An 80 mm tube sticks out square from the side plate of a grab's head and carries the jaw's outer cheek, whose inner face is 114.5 mm from the plate. The cheek's end is rounded at 54 mm from the tube's axis. The tube needs a brace toward the rear of the head, where the next weld on the plate begins 325 mm from that axis. In the worst case the outer tine puts 33 kN across the tube at the cheek. Two braces go on each grab, 240 a year, and they work outdoors among rock and timber.

Without a brace, 33 kN at 114.5 mm bends the tube with 3.8 kN m where it leaves the plate. A triangular gusset, welded to tube and plate, spreads that moment along 246 mm of plate.

It is laser-cut from 12 mm S355. Its high end fills the 114.5 mm between plate and cheek and is 14 mm wide, so it ends level with the cheek's rounding. From there the edge slopes down to a toe 8 mm high, 286 mm from the tube's axis. The blunt toe lets a 7 mm fillet run round its end.

A window of 96 × 34 mm goes through the web. It leaves 26 mm along the plate and 22 mm beside the tube, but only about 12 mm at the sloping edge, which is the gusset's weakest place.

CAD program (build123d, mm):

```python
"""Window gusset."""

from collections import namedtuple
from build123d import *

HEAD_T, HEAD_GAP = 20, 265
RIB_T = 12
GUSSET_TOE = 8
WINDOW_GUSSET_L = 286
WINDOW_AT = (110, 43)
WINDOW = (96, 34)
TUBE_D = 80
CHEEK_T = 15
CHEEK_R = 54
BACK_R = 540
TINE_W = 100
SKIN_LIP = 8
FIXED_TUBE = (37, 615)
Jaw = namedtuple("Jaw", "hand tube face back tip tip_way tines slot web ties")
FIXED = Jaw(hand=1, tube=FIXED_TUBE, face=[(571, 591, 440), (656, 644, 535)], back=(525, BACK_R, BACK_R),
            tip=(660, 108), tip_way=6.6, tines=(-240, 0, 240), slot=(252.5, 262.4), web=(234, 240), ties=[(173, 264), (363, 116)])


def half_width(jaw):
    return jaw.tines[-1] + TINE_W / 2


def cheek_out(jaw):
    return half_width(jaw) - SKIN_LIP


HEAD_OUT = HEAD_GAP / 2 + HEAD_T

height = cheek_out(FIXED) - CHEEK_T - HEAD_OUT
with BuildPart() as gusset:
    with BuildSketch():
        Polygon((TUBE_D / 2, 0), (WINDOW_GUSSET_L, 0), (WINDOW_GUSSET_L, GUSSET_TOE), (CHEEK_R, height), (TUBE_D / 2, height), align=None)
        with Locations(WINDOW_AT):
            SlotOverall(*WINDOW, mode=Mode.SUBTRACT)
    extrude(amount=RIB_T / 2, both=True)

result = gusset.part
```
